- Holds the outer pad of a disc brake that locks a lathe spindle; two pistons push it, two springs return it.
- Datum: spindle axis and the disc's rear face. u runs outward through the caliper's middle, v across it.
- Pad: 3 thick, 24 wide, on a 48 degree arc at radius 71.5, with round ends that reach 12 beyond the arc; 0.5 off the disc when open.
- Pistons: 32 across, at u 70.5, v ±18.5; 8.7 kN together.
- Return springs: 20 across, at u 70.5, v ±67.5.
- Guide screws: 10 across, at u 75.5, v ±51; they must take no torque.
- Two torque straps are riveted to the back at u 45.0, v ±41.5 and u 54.9, v ±49.9. Drag on the pad: up to 2.6 kN.
- Room: 8 between disc and caliper body, u below 87, and a 104 flange turning inside.
- Oil mist; 400 a year.

There are only 8 mm between disc and cylinders, and pad, gap and straps share them. That makes the carrier a 4.5 plate, milled from C45 flat bar and blackened against rust.

The pad sits in a pocket 1.5 deep. Its walls back the bond against the 2.6 kN of drag, and 3 of steel remain behind the pad for the pistons to press on. The plate reaches out to v ±79 to cover the springs, which stand in 20.5 pockets, 3 deep.

Guide holes are 10.2, so the straps carry the drag before the screws touch. The rivets' set heads lie in 9 mm counterbores on the disc's side, leaving 2.5 of steel under each. A 107 arc clears the turning flange.

The model, in FreeCAD:

```python
"""Pad carrier. x and y are u and v; z = 0 is its face toward the disc, 2 behind the disc's rear face when open, and z runs away from the disc."""

import math

import FreeCAD as App
import Part
from FreeCAD import Vector

DISC_X = 387
DISC_D = 168
DISC_T = 4
TAIL_FLANGE_D = 104
PAD_R, PAD_W, PAD_ARC, PAD_T, PAD_SUNK, PAD_PLAY = 71.5, 24, 48, 3, 1.5, 0.1  # the pockets' walls take the drag
STROKE = 0.5  # the open pad's gap to the disc; outlasts the caliper's tolerances and the warm shaft's growth
CARRIER_X, CARRIER_T = DISC_X + DISC_T + STROKE + PAD_T - PAD_SUNK, 4.5
CALIPER_FILLET = 5
CALIPER_THROAT_D = TAIL_FLANGE_D + 3
BRIDGE_R = DISC_D / 2 + 3
EAR_INNER = 60
EAR_HALF = 79
STRAP_LUG = (38, 44)  # the corner that reaches under a strap
CARRIER_OUTLINE = (STRAP_LUG, (EAR_INNER, EAR_HALF), (BRIDGE_R - 1, EAR_HALF))  # each outline is one half
PISTON_R = 70.5  # pistons and return springs stand in one line, so that the pad carrier isn't cocked
SPRINGS, GUIDES = ([(u, -v), (u, v)] for u, v in ((PISTON_R, 67.5), (75.5, 51)))
PISTON_X = CARRIER_X + CARRIER_T
GUIDE_HOLE = 10.2  # wider than the straps stretch, so that no torque reaches the screws
SPRING_END_X = PISTON_X - 1.5
SPRING_POCKET_D = 20.5
ANCHOR_R, ANCHOR_ANGLE, ANCHOR_LEAN = 91, 82, 42  # where a strap's far end is anchored, beside the caliper's middle, and the strap's lean from the tangent there
STRAP_W = 26
STRAP_REACH = 58
STRAP_END_R = 6.5
RIVET_D = 5.1
RIVET_WEB, RIVET_SINK_D = 2.5, 9  # the set heads lie in counterbores, away from the disc
Z = Vector(0, 0, 1)
ANCHOR = (App.Placement(Vector(0, 0, 0), App.Rotation(Z, ANCHOR_ANGLE))
          * App.Placement(Vector(ANCHOR_R, 0, 0), App.Rotation(Z, -ANCHOR_LEAN)))


def about_caliper(spots):
    """Spots of an anchor, as spots of the caliper's outline on both its sides."""
    places = [ANCHOR.multVec(Vector(*spot, 0)) for spot in spots]
    return [(place.x, side * place.y) for side in (1, -1) for place in places]


RIVET_HOLES = [(side * (STRAP_W / 2 - STRAP_END_R), -STRAP_REACH) for side in (-1, 1)]
RIVETS = about_caliper(RIVET_HOLES)


def caliper_corners(half):
    """A caliper piece's corners, anticlockwise, from those of one half."""
    return [*[(u, -v) for u, v in half], *half[::-1]]


def caliper_plate(half, thickness):
    corners = [Vector(u, v, 0) for u, v in caliper_corners(half)]
    outline = Part.Face(Part.makePolygon(corners + corners[:1]))
    plate = outline.extrude(Vector(0, 0, thickness))
    upright = [e for e in plate.Edges if e.BoundBox.ZLength > thickness / 2]
    plate = plate.makeFillet(CALIPER_FILLET, upright)
    return plate.cut(Part.makeCylinder(CALIPER_THROAT_D / 2, thickness + 2, Vector(0, 0, -1)))


def pad_outline(play=0):
    half_w = (PAD_W + play) / 2
    inner, outer = PAD_R - half_w, PAD_R + half_w
    c, s = math.cos(math.radians(PAD_ARC / 2)), math.sin(math.radians(PAD_ARC / 2))
    tip_x, tip_y = PAD_R * c - half_w * s, PAD_R * s + half_w * c
    arcs = [
        Part.Arc(Vector(outer * c, -outer * s, 0), Vector(outer, 0, 0), Vector(outer * c, outer * s, 0)),
        Part.Arc(Vector(outer * c, outer * s, 0), Vector(tip_x, tip_y, 0), Vector(inner * c, inner * s, 0)),
        Part.Arc(Vector(inner * c, inner * s, 0), Vector(inner, 0, 0), Vector(inner * c, -inner * s, 0)),
        Part.Arc(Vector(inner * c, -inner * s, 0), Vector(tip_x, -tip_y, 0), Vector(outer * c, -outer * s, 0)),
    ]
    return Part.Face(Part.Wire([arc.toShape() for arc in arcs]))


carrier = caliper_plate(CARRIER_OUTLINE, CARRIER_T)
carrier = carrier.cut(pad_outline(PAD_PLAY).extrude(Vector(0, 0, PAD_SUNK)))
for u, v in SPRINGS:
    carrier = carrier.cut(Part.makeCylinder(SPRING_POCKET_D / 2, SPRING_END_X - CARRIER_X, Vector(u, v, 0)))
for u, v in GUIDES:
    carrier = carrier.cut(Part.makeCylinder(GUIDE_HOLE / 2, CARRIER_T + 2, Vector(u, v, -1)))
for u, v in RIVETS:
    carrier = carrier.cut(Part.makeCylinder(RIVET_D / 2, CARRIER_T + 2, Vector(u, v, -1)))
    carrier = carrier.cut(Part.makeCylinder(RIVET_SINK_D / 2, CARRIER_T - RIVET_WEB, Vector(u, v, 0)))

result = carrier
Part.show(result)
```
